A pneumatic dividing head turns its spindle a quarter turn at a time, always the same way, and needs the notched wheel that takes this drive and fixes four stations within 0.1 degrees either way. The wheel sits on a 30 mm seat against a 35 mm shoulder, with a 52 mm round nut behind it and a key 8 mm wide and 12 mm long whose top is 18 mm from the axis; a swinging hub, 48 mm across, runs 0.1 mm in front of the shoulder and needs a plain face as its end stop. Two sprung pawls, covering 10.6 and 11.9 mm behind the shoulder, reach in to 31 mm from the axis with a flank 4 degrees off radial and a ramp at 30 degrees to the tangent; one, 2.13 mm wide at its tip, seats on both and drives with up to 55 N m, the other, 1.15 mm wide there, seats on the flank alone and its guide starts 37.5 mm out, and 300 wheels a year must each last a million indexes in grease.

Four stations within 0.1 degrees allow only 0.06 mm of error at 33.5 mm radius, and a million indexes ask for hard flanks. I mill the plate in O1 tool steel, harden it, and grind all ramps and flanks in one holding.

- **Notches:** the 36 mm rim clears the pawl guide by 1.5 mm and gives 5 mm of tooth depth. The flank leans 4 degrees, a slope of 0.07. That is below greased steel's friction of about 0.1, so load does not push a pawl out. The 30 degree ramp lifts the pawls.
- **Load:** 55 N m / 33.5 mm = 1,640 N, over 5 x 10.6 mm, is 31 MPa.
- **Roots:** a 4 mm hole lets cutter and wheel run out.
- **Hub:** 12 mm of thickness uses the whole key, at about 93 MPa (3,330 N on 3 x 12 mm). One notch lies over the keyway and still leaves 10.2 mm of steel. Inside the notches both faces stay plain for hub and nut.

The model, in CadQuery:

```python
"""Ratchet plate."""

from math import radians, tan
import cadquery as cq

PLAY = 0.04
HUB_D = 30
KEY_W = 8
KEY_HUB = 3.3
KEYWAY_R = 0.25
STATIONS = 4
PLATE_T = 12
PLATE_R = 36
TIP_R, LAND, RAMP, FLANK = 31, 2.5, 30, 4  # the driving pawl seats on ramp and flank, without play, the other on the flank alone
ROOT, ROOT_D = (30.5, -2.3), 4  # cutter and wheel run out in a hole at the root of each notch


def ramp(u):
    """The point of a notch's ramp at that distance out."""
    return u, -LAND - (u - TIP_R) / tan(radians(RAMP))


def steep(u):
    """The point of a notch's self-locking flank at that distance out."""
    return u, (u - PLATE_R) * tan(radians(FLANK)) - PLAY / 2


APEX_R = TIP_R - (LAND + steep(TIP_R)[1]) / (tan(radians(FLANK)) + 1 / tan(radians(RAMP)))
NOTCH = [steep(PLATE_R + 1), steep(APEX_R), ramp(PLATE_R + 1)]

keyway = (
    cq.Workplane("XY")
    .center(0, (HUB_D / 2 + KEY_HUB) / 2)
    .rect(KEY_W, HUB_D / 2 + KEY_HUB)
    .extrude(PLATE_T)
    .edges("|Z")
    .fillet(KEYWAY_R)
)

notch = (
    cq.Workplane("XY")
    .polyline(NOTCH)
    .close()
    .extrude(PLATE_T)
    .moveTo(*ROOT)
    .circle(ROOT_D / 2)
    .extrude(PLATE_T)
)

plate = cq.Workplane("XY").circle(PLATE_R).circle(HUB_D / 2).extrude(PLATE_T).cut(keyway)
for i in range(STATIONS):
    plate = plate.cut(notch.rotate((0, 0, 0), (0, 0, 1), i * 360 / STATIONS))

result = plate
```
